Design the insulator round an upright heating terminal of a vacuum furnace: it keeps a 22.2 mm molybdenum post at 9.2 V from touching the metal heat shields, and shades a PTFE bush below from heat and metal vapour. Taking the top of the cooled copper stem (25.4 mm across) as zero, the post rises from it to a metal bar at 128 mm, the stem continues down into a port of 40 mm bore whose mouth is at −27 mm, and the bush begins at −67 mm. The shields have holes of 36 mm and sliding shutters, whose curved sheets cross the post up to 11.4° out of square, have holes of 33.2 mm, and the insulator must pass both; its upper end sees more than 1,150 °C, and the yearly need is 96.

The sleeve must insulate above 1,150 °C and give off nothing in vacuum, so it is alumina, pressed on a stepped mandrel, fired, and ground outside and to length.

It is 32 mm across, which would leave 0.6 mm all round in the shutters' holes if they lay square to it. Seen along the post, though, a hole is only 33.2 × cos 11.4° = 32.5 mm wide in the direction of the slant, which leaves less than 0.3 mm at each side. Fired alumina can scatter by 1 to 2%, which is 0.3 to 0.6 mm on the diameter and can use up the 0.5 mm that both sides have together, so the outside must be ground to 32 mm at most. The upper bore of 23 mm clears the post by 0.4 mm and leaves a wall of 4.5 mm. Below, the bore widens to 26.2 mm to pass over the stem. The step between the two bores rests on the stem's top, so the sleeve stands there without any fastening.

The skirt reaches 44 mm down, which is 17 mm into the port. Heat and vapour must then pass a gap of 4 mm round it before they reach the bush, 23 mm further down.

The top ends 1 mm short of the bar. With both at 1,150 °C, alumina grows more than molybdenum by about 127 × 2.5·10⁻⁶ × 1,130 = 0.36 mm, so the bar doesn't press on the brittle tube.

The part in build123d (millimetres):

```python
"""Terminal sleeve. It stands on the cooled stem; its skirt shades the bush below from heat and metal vapour."""

from build123d import *

T6 = 6.35
BAND_T = 1.21
BAND_FLAT = 283
STEM_TOP = -418
SLEEVE_D = 32
LEAD_TOP = -BAND_FLAT - BAND_T / 2 - T6
SKIRT_BORE = 26.2
SKIRT_L = 44
SLEEVE_WALL, SLEEVE_L = 4.5, LEAD_TOP - STEM_TOP - 1  # it ends short of the band's bar, for its scatter and its growth
CUT = Mode.SUBTRACT
LOW = (Align.CENTER, Align.CENTER, Align.MIN)


def peg(d, length, *places, mode=Mode.ADD):
    with Locations(*places):
        Cylinder(d / 2, length, align=LOW, mode=mode)


def holes(d, z0, z1, at=((0, 0),)):
    peg(d, z1 - z0, *[Pos(x, y, z0) for x, y in at], mode=CUT)


def ring(outer, inner, z0, z1, mode=Mode.ADD, place=Location()):
    with BuildSketch(Plane(place * Pos(0, 0, z0))) as section:
        Circle(outer / 2)
        Circle(inner / 2, mode=CUT)
    extrude(section.sketch, z1 - z0, mode=mode)


allowance = 0

with BuildPart() as insulator:
    ring(SLEEVE_D, SLEEVE_D - 2 * SLEEVE_WALL, -SKIRT_L, SLEEVE_L + allowance)
    holes(SKIRT_BORE, -SKIRT_L, 0)

result = insulator.part
```
